- Closes the free end of a ball-screw axis and holds the screw's floating bearing.
- Heights are from the base's underside, depths inward from its end face.
- Base: a channel 60 wide outside and 42 inside, walls 33 high, with one ledge in it, 7.5 to 10.3 to one side of centre, its top at height 9. M4 threads in the end face, 25.5 either side of centre, at heights 7 and 20.
- Bearing: 19 outside, 6 wide, centred at height 57.5, at depths 3 to 9. It must slide endways as the screw warms.
- Cover: 55 wide inside, its roof at 74, held by two M3 screws from above, 16.5 either side, at depth 5. It must slide off past this part.
- A urethane buffer of 90 Shore A, 30 wide, 7 high and 8 thick, sits on the inner face at height 39. If braking fails, 5 kg hits it at 0.8 m/s, with the slider's deck, whose top is at height 43.
- 100 a year.

Bearing, buffer and cover all want the same small end face, so the heights are shared out. A 6 mm plate covers the end of the base. Behind it, a lower tongue enters the channel by 3 mm, resting on the ledge with 0.025 mm of play a side. On one ledge it can still roll: 0.05 mm of play over its 15 mm of height lets the bearing, 41 mm above its middle, stand 0.14 mm to the side. So the four M4 screws are tightened last, with the carriage run up to this end, and the ball nut centres the bearing. An upper tongue, 10 mm deep, holds the bearing and carries the cover. Between them, from height 24 to 43.7, the face is left flat for the buffer. The upper tongue stands 2 mm further in than the buffer, and the slider's deck passes 0.7 mm under it.

The 19 mm bore is 9 mm deep and closed at the back, so no dirt gets in. It leaves 2 mm behind the bearing for the screw to grow.

Above the base the plate narrows to 54.4 mm, so the cover slides over it with 0.3 mm a side.

The blow is 1.6 J. So hard a buffer gives only about 2 mm, and that peaks near 1600 N. It lands at height 39, above all four M4 screws, so the plate pries about its lower edge: the screws at height 20 take about 1400 N each, and those at height 7 about 500 N. A stainless M4 button screw yields only above 3 kN, so they hold.

Bore and tongues are milled from one side of 6061 plate, so they agree; then it is anodised. The bore must measure 19 H7 after that, as the film narrows it by about 0.01 mm and the bearing has to slide.

CAD program (OpenSCAD, mm):

```openscad
// X end plate. z is the height, y runs across from the centre, and x runs inward; the base's end face is at x = -208.

$fn = 96;
eps = 0.01;

// M3 and M4 screws
pitch_3 = 0.5;  // ISO 261 coarse
tap_drill_3 = 2.5;
clear_4 = 4.5;  // ISO 273 medium
drill_point = 0.3;

b626 = [6, 19, 6];
rail_top = 28;

axis_floor = 7;
axis_wall = 9;
tongue_l = 10;
cover_t = 2.5;
ledge = 2;
register_play = 0.025;
cover_play = 0.3;

width = 60;
wall = 33;
start = -208;
end_plate = 6;
register = 3;
cover_holes = 16.5;
deck = 8;
axis = 57.5;
roof = 74;
end_holes = [7, 20];
floating = b626;
seat = axis_floor + rail_top;  // the slider's underside
skirt = seat + deck + 2;  // the cover's lower edge

cover_screw = 3;
cover_screw_l = 8;

function both_sides(half) =
    concat(half, [for (i = [len(half) - 1:-1:0]) [-half[i][0], half[i][1]]]);

// Extrudes a y-z outline along x.
module prism(from, to) {
    translate([from, 0, 0])
        rotate([90, 0, 90])
            linear_extrude(to - from)
                children();
}

module plate() {
    w = width / 2;
    inside = w - cover_t - cover_play;
    prism(start - end_plate, start)
        offset(r = -6) offset(delta = 6)
            polygon(both_sides([[w, 0], [w, wall], [inside, skirt - 2], [inside, roof]]));
}

// Registers the bearing in the base's milled channel, and carries the cover. The X axis's is parted, to make room for the buffer.
module tongue() {
    w = width / 2 - axis_wall - register_play;
    prism(start - 1, start + register)
        polygon(both_sides([[w, axis_floor + ledge], [w, wall - 9]]));
    prism(start - 1, start + tongue_l)
        polygon(both_sides([[w, skirt - 1.3], [w, roof]]));
}

// The floating bearing's seat with its lead-in, down from the mouth.
module bearing_seat() {
    r = floating[1] / 2;
    depth = floating[2] + 3;
    rotate_extrude()
        polygon([[0, -depth], [r, -depth], [r, -0.5], [r + 0.5 + eps, eps], [0, eps]]);
}

// A blind thread, drilled three pitches deeper.
module tapped() {
    depth = ceil(cover_screw_l - cover_t + 1.5 * pitch_3);
    drilled = depth + 3 * pitch_3;
    rotate_extrude()
        polygon([
            [0, -drilled - drill_point * tap_drill_3],
            [tap_drill_3 / 2, -drilled],
            [tap_drill_3 / 2, -depth],
            [cover_screw / 2, -depth],
            [cover_screw / 2, eps],
            [0, eps]
        ]);
}

difference() {
    union() {
        plate();
        tongue();
    }

    translate([start + tongue_l, 0, axis])
        rotate([0, 90, 0])
            bearing_seat();

    for (s = [-1, 1], z = end_holes)
        translate([start - end_plate - eps, s * (width - axis_wall) / 2, z])
            rotate([0, 90, 0])
                cylinder(d = clear_4, h = end_plate + 2 * eps);

    for (s = [-1, 1])
        translate([start + tongue_l / 2, s * cover_holes, roof])
            tapped();
}
```
